This is the visible white outer shell of a toy robot's leg. Measure heights from the sole and depths outward from the plane of the leg's two pivots.

The pivots are 3 mm pins, 13 mm long, at heights 35.5 and 49.5. They belong to links 8 mm wide that come in from behind. A black inner core closes on the shell at depth -1.8 and holds the rear half of each pivot. Two 2.3 mm screws come through it at 6.7 mm either side of the middle, height 42.5, and reach 6.5 mm into the shell, the last 1.8 mm of that a tapered tip. The core also shows two bars through the shell, 11.4 × 4 mm, at heights 20.6 and 28.2. A rubber foot, 8 mm wide and 1.5 to 6.5 mm deep, must touch the floor first.

The robot's hand passes above, so stay below height 60. A child may pull the shell outward with 70 N. We need 600,000 a year.

A white, tough, good-looking shell points to ABS, moulded in colour with a 1.5 mm wall.

The open back faces the core, and the sides lean 5°, so the shell leaves a plain two-part mould. Two inner ribs stand just outside the 8 mm links and carry the front halves of the pivot seats, bored 3.2 mm for the 3 mm pins. The core closes the other halves, so the pins snap into nothing and need no separate axle.

The screw bosses are blocks joined to the side walls, with 1.9 mm pilots. A 70 N pull level with the screws puts 35 N on each. At the lower edge it prises the shell about the upper pivot, only 7 mm above the screws: 70 × 49 / 7 = 490 N, or 245 N on each. The 4.7 mm of full thread grips the ABS over π × 2.1 × 4.7 = 31 mm², which at a shear strength of about 20 MPa holds 620 N, 2.5 times the load.

The bar openings have 0.3 mm of play in all. The top is cut open behind for the upper link, and the heel is cut back. A notch lets the rubber foot through, and the shell's lower edge starts about 0.5 mm above the sole. The crowned face ends at about height 56, clear of the hand.

The part in build123d (millimetres):

```python
"""Shield."""

import math
from functools import cache
from build123d import *

TOP, FRONT, SIDE = Plane.XY, Plane.XZ, Plane.YZ  # sketch planes: (u, v) is (x, y), (x, z), (y, z); w is z, -y, x
BOTH = (1, -1)
DRAFT = 1.0
RIB_DRAFT = 0.6
PIN_DRAFT = 0.55
SHUT_OFF = 3.5
SCREW_D = 2.3
PILOT = 1.9
KNEE_Z, SPREAD = 49.5, 14  # knee above the foot; knee to ankle pin
LINK_W = 8
TRUNNION_SEAT = 3.2
SHIELD_BACK, SHIELD_WALL, SHIELD_LEAN, SHIELD_CROWN = -3.5, 1.5, 5, 3.2
SHIELD_FACE = [(-9.2, 0.2, 3.5), (9.2, 0.2, 3.5), (11.8, 20, 60), (11.8, 62), (-11.8, 62), (-11.8, 20, 60)]
SHIELD_PROFILE = [(5, -1.5), (9.8, 3.2), (13, 9.5), (15.2, 17), (16.5, 28), (15.8, 38), (13, 46.5), (8.5, 52.6), (1, 57)]  # (outward, up)
SHIELD_TOP, SHIELD_NOTCH, SEAM_Z, SEAM_W = 52.8, 3.8, 16, 0.6
BAR_W, BAR_H, BAR_Z = 11.4, 4, (20.6, 28.2)
CORE_FRONT, CORE_SCREWS = -1.8, [(s * 6.7, KNEE_Z - SPREAD / 2) for s in BOTH]
TIP_W = 8
TIP_TO = 6.5


def tan(degrees):
    return math.tan(math.radians(degrees))


def rect(u0, u1, v0, v1, r=0):
    return [(u0, v0, r), (u1, v0, r), (u1, v1, r), (u0, v1, r)]


def centred(at, width, height, r=0):
    return rect(at[0] - width / 2, at[0] + width / 2, at[1] - height / 2, at[1] + height / 2, r)


def outline(points, inset=0.0):
    """The closed wire through points (u, v) or (u, v, corner radius), set in by inset."""
    spots = [Vector(p[0], p[1]) for p in points]
    hand = math.copysign(1, sum(a.cross(b).Z for a, b in zip(spots, spots[1:] + spots[:1])))
    corners = []
    for k, p in enumerate(spots):
        a, b = (p - spots[k - 1]).normalized(), (spots[(k + 1) % len(spots)] - p).normalized()
        p = p + Vector(-a.Y - b.Y, a.X + b.X) * (hand * inset / (1 + a.dot(b)))
        if len(points[k]) > 2 and points[k][2]:
            r = max(points[k][2] - inset * math.copysign(1, hand * a.cross(b).Z), 0.2)
            half = math.acos(a.dot(b)) / 2
            corners.append((p - a * r * math.tan(half), p + (b - a).normalized() * r * (1 / math.cos(half) - 1), p + b * r * math.tan(half)))
        else:
            corners.append((p,))
    edges = []
    for corner, following in zip(corners, corners[1:] + corners[:1]):
        if len(corner) == 3:
            edges.append(Edge.make_three_point_arc(*corner))
        edges.append(Edge.make_line(corner[-1], following[0]))
    return Wire(edges)


def prism(points, w0, w1, on=TOP, draft=DRAFT, inset=0.0):
    """An outline, true to size at w0, drawn to w1 and narrowing by draft (widening if negative)."""
    start = on.offset(w0).location * outline(points, inset)
    if not draft:
        return Solid.extrude(Face(start), on.z_dir * (w1 - w0))
    return Solid.make_loft([start, on.offset(w1).location * outline(points, inset + abs(w1 - w0) * tan(draft))], ruled=True)


def cone(d, w0, w1, at=(0, 0), on=TOP, draft=DRAFT):
    """A round feature, d across at w0, drawn to w1 and narrowing by draft (widening if negative)."""
    plane, h = Plane(on.from_local_coords((*at, w0)), on.x_dir, on.z_dir * math.copysign(1, w1 - w0)), abs(w1 - w0)
    return Solid.make_cone(d / 2, d / 2 - h * tan(draft), h, plane) if draft else Solid.make_cylinder(d / 2, h, plane)


def pocket(points, w0, w1, **how):
    add(prism(points, w0, w1, **how), mode=Mode.SUBTRACT)


def bore(d, w0, w1, places=((0, 0),), draft=0, **how):
    add([cone(d, w0, w1, at, draft=draft, **how) for at in places], mode=Mode.SUBTRACT)


def pilot(w0, w1, places=((0, 0),), **how):
    """The hole for a thread-forming screw, with its mouth at w0."""
    bore(PILOT, w0, w1, places, draft=PIN_DRAFT, **how)


@cache
def shield_skin(inset=0.0):
    """A leg shield's crowned face, run back past its open side."""
    spots = [Vector(*p) for p in SHIELD_PROFILE]
    ways = [(spots[min(k + 1, len(spots) - 1)] - spots[max(k - 1, 0)]).normalized() for k in range(len(spots))]
    sections = []
    for x, fall in ((-13, SHIELD_CROWN), (0, 0), (13, SHIELD_CROWN)):
        face = [Vector(x, -p.X + t.Y * (inset + fall), p.Y + t.X * (inset + fall)) for p, t in zip(spots, ways)]
        back = [face[-1], Vector(x, 9, face[-1].Z + 1), Vector(x, 9, face[0].Z - 3), face[0]]
        sections.append(Wire([Edge.make_spline(face, parameters=[p.Y for p in spots]), *(Edge.make_line(a, b) for a, b in zip(back, back[1:]))]))
    return Solid.make_loft(sections) & prism(SHIELD_FACE, SHIELD_BACK - inset, 18, on=FRONT, draft=SHIELD_LEAN, inset=inset - inset * tan(SHIELD_LEAN))


SHIELD_HEEL = [(-0.8, -1), (6, -1), (6, 9), (3.6, 6.2), (2, 2.6, 4)]
SHIELD_MOUTH = [(-SHIELD_NOTCH, SHIELD_TOP), (6, SHIELD_TOP - 0.4), (6, 63), (-SHIELD_NOTCH, 63)]
PIVOTS = [(0, KNEE_Z), (0, KNEE_Z - SPREAD)]


@cache
def make_shield():
    with BuildPart() as shield:
        add(shield_skin())
        with BuildPart(mode=Mode.PRIVATE) as room:
            add(shield_skin(SHIELD_WALL))
            for s in BOTH:  # ribs that carry the front halves of the pivot seats
                pocket(rect(s * (LINK_W / 2 + 0.5), s * (LINK_W / 2 + 1.7), KNEE_Z - SPREAD - 3.2, 57), 0, 18, on=FRONT, draft=-RIB_DRAFT)
            for x, z in CORE_SCREWS:
                pocket(rect(x - math.copysign(SCREW_D, x), 2 * x, z - SCREW_D, z + SCREW_D, 1), CORE_FRONT, 18, on=FRONT, draft=-RIB_DRAFT)
        add(room.part, mode=Mode.SUBTRACT)
        bore(TRUNNION_SEAT, -7, 7, PIVOTS, on=SIDE)
        pilot(CORE_FRONT, 10.4, CORE_SCREWS, on=FRONT)
        add(prism(centred((0, 0), 40, 60), SEAM_Z - SEAM_W / 2, SEAM_Z + SEAM_W / 2, draft=0) - shield_skin(0.3), mode=Mode.SUBTRACT)  # seam line
        for z in BAR_Z:
            pocket(centred((0, z), BAR_W + 0.3, BAR_H + 0.3), 8, 18, on=FRONT, draft=0)
        pocket(SHIELD_MOUTH, -15, 15, on=SIDE, draft=0)
        pocket(SHIELD_HEEL, -15, 15, on=SIDE, draft=0)
        pocket(centred((0, 0), TIP_W + 0.2, 8), TIP_TO + 0.1, -5, on=FRONT, draft=-SHUT_OFF)  # notch for the foot tip
    return shield.part


result = make_shield()
```
